This plate carries the controller and the head of a small classroom robot. Millimetres from its centre, x left, y rearward.
- It rests on four M3 posts at (±34.5, -40) and (±43, 47.5).
- The head's base ring is 140 outside; its screws are at (±36.5, -52.5) and in the two rear posts.
- Controller posts, M3: (-24.2, 34.6), (-19.1, -17.5), (8.8, -17.5). Sensor bracket, M3: (±17, -50).
- Motor driver below: heat sink 1.4 under the plate, round (0, -59.5). Its terminal screws at (±17.75, -38.5) and (±17.75, -33.5) need a screwdriver from above.
- Driver leads rise along y -26.5, between x ±15.
- Plugs on finished leads pass up: 10.6 across at (±30.5, -30), and 8.4 across at (-42, -3). The latter's lead is anchored at (-31, -3).
- Load: the robot lifted by its head, 7 N. Indoors; 200 a year.

A flat plate with many openings suits laser cutting at 200 a year, and 3 mm acrylic is light and insulates the boards. The disc is 140 mm across, so the head's ring is supported right to its edge.

The lead openings are sized by plugs, not wires, so finished leads can be threaded through: 11.5 mm holes for the 10.6 mm plugs and a 10 mm hole for the 8.4 mm one. Two small slots beside that hole take a cable tie, so a pull on the lead stops at the plate.

A slot of 44 x 8 mm passes the driver's leads. Two slots of 16 x 4.5 mm run into it and let a screwdriver reach the motor terminals without lifting the plate. A slot of 18 x 3.4 mm lets warm air out above the heat sink.

All screw holes are 3.4 mm for M3. There is also a 24 mm centre hole, and eight slots of 30 x 3.4 mm lie at the sides.

The model, in build123d:

```python
"""Upper deck."""

import functools
from build123d import *

SIDES = (1, -1)  # left, right
M3_CLEAR = 3.4
TIE_W = 2.5
TIE_T = 1
TIE_SPAN = 7
TIE_SLOT = (TIE_T + 1.5, TIE_W + 1)
DECK_D = 140
DECK_T = 3
FRONT_POSTS = [(s * 34.5, -40) for s in SIDES]
REAR_POSTS = [(s * 43, 47.5) for s in SIDES]  # these also take the head's rear screws
SENSOR_WAYS, SENSOR_WAY_D = [(s * 30.5, -30) for s in SIDES], 11.5
LOOP_Y = -3  # y of the battery lead's hole and anchor
SUPPLY_WAY, SUPPLY_WAY_D, SUPPLY_TIE_X = (-42, LOOP_Y), 10, -31
DRIVER_WAY, DRIVER_WAY_Y, TERMINAL_WAY = (44, 8), -26.5, (16, 4.5)
SLOT_W, SLOT_L, SLOT_X, SLOT_PITCH, SLOT_ROWS, SLOT_Y = 3.4, 30, 39, 10, 5, 2
CENTRE_HOLE_D, VENT_L, VENT_Y = 24, 18, -59.5
HELMET_FEET = [(s * 36.5, -52.5) for s in SIDES]
DRIVER_Y = -44
DRIVER_CLAMP_X = 17.75
DRIVER_OUTS = (5.5, 10.5)
UNO_L = 68.6
UNO_W = 53.4
UNO_Y = 14.3
RANGER_Y = -40
BRACKET_SCREWS = [(s * 17, RANGER_Y - 10) for s in SIDES]


def row(middle, count, pitch):
    """Evenly spaced points along x, about the middle; the side slots take their x as y."""
    return [(middle[0] + (k - (count - 1) / 2) * pitch, middle[1]) for k in range(count)]


def on_uno(u, v):
    """A point of the Arduino Uno R3 drawing, from the middle of the board, whose USB end faces the rear."""
    return v - UNO_W / 2, UNO_L / 2 - u


UNO_HOLES = [on_uno(14, 2.5), on_uno(66.1, 7.6), on_uno(66.1, 35.5)]
UNO_POSTS = [(x, y + UNO_Y) for x, y in UNO_HOLES]


@functools.cache
def make_upper_deck():
    with BuildPart() as deck:
        with BuildSketch():
            Circle(DECK_D / 2)
            Circle(CENTRE_HOLE_D / 2, mode=Mode.SUBTRACT)
            with Locations(*[(s * SLOT_X, y) for s in SIDES for y, _ in row((SLOT_Y, 0), SLOT_ROWS, SLOT_PITCH) if s > 0 or abs(y - LOOP_Y) > SLOT_PITCH]):
                SlotOverall(SLOT_L, SLOT_W, mode=Mode.SUBTRACT)
            with Locations(*[(SUPPLY_TIE_X, LOOP_Y + t * TIE_SPAN / 2) for t in SIDES]):
                RectangleRounded(*TIE_SLOT, 1, rotation=90, mode=Mode.SUBTRACT)  # a tie anchors the battery lead
            with Locations((0, VENT_Y)):  # over the driver's heat sink
                SlotOverall(VENT_L, SLOT_W, mode=Mode.SUBTRACT)
            with Locations((0, DRIVER_WAY_Y)):
                SlotOverall(*DRIVER_WAY, mode=Mode.SUBTRACT)
            with Locations(*[(s * DRIVER_CLAMP_X, DRIVER_Y + DRIVER_OUTS[1]) for s in SIDES]):  # a screwdriver reaches the motor terminals
                SlotOverall(*TERMINAL_WAY, rotation=90, mode=Mode.SUBTRACT)
            with Locations(*SENSOR_WAYS):
                Circle(SENSOR_WAY_D / 2, mode=Mode.SUBTRACT)
            with Locations(SUPPLY_WAY):
                Circle(SUPPLY_WAY_D / 2, mode=Mode.SUBTRACT)
            with Locations(*FRONT_POSTS, *REAR_POSTS, *UNO_POSTS, *BRACKET_SCREWS, *HELMET_FEET):
                Circle(M3_CLEAR / 2, mode=Mode.SUBTRACT)
        extrude(amount=DECK_T)
    return deck.part


result = make_upper_deck()
```
